This panel closes the front of a litter box's base and carries display, trim strip and infrared sensor; it meets hands, paws and splashes. The opening has round ends and measures 466 by 136 mm over the outside of its 2.8 mm wall. From its middle, with depth counted back from its edge, four tabs with 3.9 mm holes stand 16.1 mm deep at x = -175, -60, 60 and 108, z = -22. An 84 mm round display at x = 165 takes three screws from behind on a 35 mm radius, one at the top; its loose board must be held 7.2 mm ahead of the display's rear edge. Along the middle runs a strip 13.5 mm high and 1.8 mm thick, held by double-sided tape. At x = 0 it frames a 24 by 10.5 mm window in two halves, with a flange of 29 by 12.5 by 1.2 mm; the sensor board's screws sit at x = ±20, 16 mm deep. A shroud, also 24 by 10.5 mm, runs from that board through the panel to the window's flange. Yearly need: 60,000.

A visible panel with this many seats is an ABS moulding, drawn front to back. Its face is a dish 9.5 mm deep. A lip reaches 7 mm into the base with 0.3 mm of play and keeps the edges flush.

The strip lies in a groove 13.9 mm high, and the window's flange in a recess under it, so the strip holds both halves. The display drops into an 84.4 mm recess with a 2.5 mm floor. Three posts on that floor press its board forward, and a 48 mm hole lets the board's plug through.

Four bosses of 7.4 mm run back to the tabs, so no screw shows. Their pilot holes stop about 2.4 mm short of the face. Shallow pockets in the strip's groove and the display's seat make room for those pieces' gate scars.

CAD program (FreeCAD, mm):

```python
"""Front panel. x and z count from the opening's middle; y grows to the rear, and the opening's edge lies at y = -252."""

import FreeCAD as App
import Part
from FreeCAD import Vector
from math import cos, radians, sin, tan

DRAFT = 0.6
WALL = 2.5
PLAY = 0.3
SCAR_W = 5
SCAR_H = 2.5
SCAR_DEPTH = 0.6
SMALL_PILOT, SMALL_CLEAR, SMALL_BOSS = 2.3, 3.2, 6.2  # for tapping screws 2.9
LARGE_PILOT = 2.8
LARGE_BOSS = 7.4
BASE_W = 466
BASE_H = 136
BASE_FRONT = -252
BASE_WALL = 2.8
END_X = (BASE_W - BASE_H) / 2
FRONT_Y, FRONT_RIM, DISH_FLOOR, FRONT_SEAT = -258, 3, -248.5, -247.3
FRONT_BACK, FRONT_EDGE = FRONT_SEAT + WALL, BASE_FRONT - 0.2
FRONT_SCREW_XS, FRONT_SCREW_Z, TAB_Y = (-175, -60, 60, 108), -22, -236
STRIP_H = 13.5
WINDOW_W, WINDOW_H = 24, 10.5
WINDOW_FLANGE = 1.2
WINDOW_FLANGE_W = 29
WINDOW_FLANGE_H = 12.5
DISPLAY_D = 84
DISPLAY_Y = -260
LENS_T = 2.3
DISPLAY_FLOOR = 1.6
DISPLAY_SCREW_R, DISPLAY_SCREW_ANGLES, DISPLAY_OPENING = 35, (0, 120, 240), 48
STRIP_GATE = (-WINDOW_W, -STRIP_H / 2)
DISPLAY_GATE = (0, -DISPLAY_D / 2)
BOARD_T = 1.6
INFRARED_Y = -236
INFRARED_HOLES = [(-20, 0), (20, 0)]


def sind(angle):
    return sin(radians(angle))


def cosd(angle):
    return cos(radians(angle))


def tand(angle):
    return tan(radians(angle))


def at_angle(r, angle):
    """x and z of a point at r from a centre; the angle runs clockwise from the top, seen from the front."""
    return r * sind(angle), r * cosd(angle)


def cones(y, spots, d, length, draft=DRAFT):
    """Bosses or core pins: d across at y, widening by the draft over their length to the front (negative: to the rear)."""
    height = abs(length)
    # the seam points to -x, where the strip's groove interrupts the display's ring
    turn = App.Rotation(Vector(0, 1, 0), 180) * App.Rotation(Vector(1, 0, 0), 90 if length > 0 else -90)
    stands = []
    for x, z in spots:
        if draft:
            stand = Part.makeCone(d / 2, d / 2 + height * tand(draft), height)
        else:
            stand = Part.makeCylinder(d / 2, height)
        stand.Placement = App.Placement(Vector(x, y, z), turn)
        stands.append(stand)
    return stands


def stadium(section):
    """A solid with round ends about the base's two end axes, from a section of corners (distance from the middle line, y)."""
    points = [Vector(-END_X, y, r) for r, y in section if r]
    points += [Vector(-END_X, y, -r) for r, y in reversed(section) if r]
    middle = Part.Face(Part.makePolygon(points + points[:1])).extrude(Vector(2 * END_X, 0, 0))
    ends = []
    for s in (-1, 1):
        points = [Vector(s * END_X, y, r) for r, y in section]
        profile = Part.Face(Part.makePolygon(points + points[:1]))
        ends.append(profile.revolve(Vector(s * END_X, 0, 0), Vector(0, s, 0), 180))
    return middle.multiFuse(ends).removeSplitter()


def pocket(x, z, w, h, r, depth):
    """A block with rounded corners, from the seat to the rear; x is its middle and z its low side."""
    box = Part.makeBox(w, depth, h, Vector(x - w / 2, FRONT_SEAT, z))
    corners = [e for e in box.Edges if abs(e.Vertexes[0].Y - e.Vertexes[1].Y) > 0.1]
    return box.makeFillet(r, corners)


DISPLAY_SCREWS = [at_angle(DISPLAY_SCREW_R, a) for a in DISPLAY_SCREW_ANGLES]
LENS_SEAT = DISPLAY_Y + LENS_T
TOUCH_Y = LENS_SEAT + DISPLAY_FLOOR


def front_section():
    """Corners of the front's wall: the dish from the strip's groove out to the rim, the lip, and back along the inside."""
    r, groove, lip = BASE_H / 2, STRIP_H / 2 + 0.2, BASE_H / 2 - BASE_WALL - PLAY
    face = [(0, FRONT_SEAT), (groove, FRONT_SEAT), (groove, DISH_FLOOR), (r - FRONT_RIM, FRONT_Y), (r - 1.3, FRONT_Y + PLAY), (r - 0.3, FRONT_Y + 1.3),
            (r, FRONT_EDGE)]
    back = [(lip, FRONT_EDGE), (lip - 0.1, BASE_FRONT + 7), (lip - 1.5, BASE_FRONT + 7), (lip - 1.7, FRONT_Y + WALL + PLAY),
            (groove + 3, DISH_FLOOR + WALL - 0.4), (groove + 2, FRONT_BACK), (0, FRONT_BACK)]
    return face, back


def before_front():
    """All that lies in front of the middle of the dish's wall."""
    groove, rim = STRIP_H / 2 + 1, BASE_H / 2 - FRONT_RIM
    return stadium([(0, FRONT_SEAT + 1.6), (groove, FRONT_SEAT + 1.6), (groove + 1, DISH_FLOOR + 1), (rim, FRONT_Y + 1), (rim, FRONT_Y - 5), (0, FRONT_Y - 5)])


def make_front_panel():
    face, back = front_section()
    display = [(END_X, 0)]
    front_screws = [(x, FRONT_SCREW_Z) for x in FRONT_SCREW_XS]

    bosses = cones(TAB_Y, front_screws, LARGE_BOSS, 16)
    bosses += cones(INFRARED_Y, INFRARED_HOLES, SMALL_BOSS, 10)
    bosses += cones(FRONT_BACK, display, DISPLAY_D + 2 * WALL, 12, 1)
    front = before_front()
    bosses = [boss.cut(front) for boss in bosses]

    panel = stadium(face + back).multiFuse(bosses).removeSplitter()
    panel = panel.cut(cones(FRONT_SEAT, display, DISPLAY_D + 0.4, 12, 1))

    # the display's screws, the touch board's plug and posts
    panel = panel.cut(cones(FRONT_SEAT, display, DISPLAY_OPENING, -WALL, 0))
    panel = panel.cut(cones(FRONT_SEAT, [(END_X + x, z) for x, z in DISPLAY_SCREWS], SMALL_CLEAR, -WALL, 0))
    posts = [at_angle(DISPLAY_SCREW_R - 3, a + 60) for a in DISPLAY_SCREW_ANGLES]
    panel = panel.multiFuse(cones(TOUCH_Y + BOARD_T, [(END_X + x, z) for x, z in posts], 3, TOUCH_Y + BOARD_T - FRONT_SEAT, 2))
    panel = panel.cut(cones(TAB_Y, front_screws, LARGE_PILOT, 12.5, -0.5))
    panel = panel.cut(cones(INFRARED_Y, INFRARED_HOLES, SMALL_PILOT, 9.5, -0.5))

    # pockets for the gate scars of strip and display
    for x, z in (STRIP_GATE, (END_X + DISPLAY_GATE[0], DISPLAY_GATE[1])):
        panel = panel.cut(pocket(x, z, SCAR_W, SCAR_H, 0.5, SCAR_DEPTH))

    # the panes' seat, with room for their gate scars, and the hole that locates the shroud
    seat_w, seat_h = WINDOW_FLANGE_W + 2 * SCAR_DEPTH, WINDOW_FLANGE_H + 0.4
    panel = panel.cut(pocket(0, -seat_h / 2, seat_w, seat_h, 1.5, WINDOW_FLANGE))
    hole_w, hole_h = WINDOW_W + 0.1, WINDOW_H + 0.1
    panel = panel.cut(pocket(0, -hole_h / 2, hole_w, hole_h, 2, WALL))
    return panel.removeSplitter()


result = make_front_panel()
Part.show(result)
```
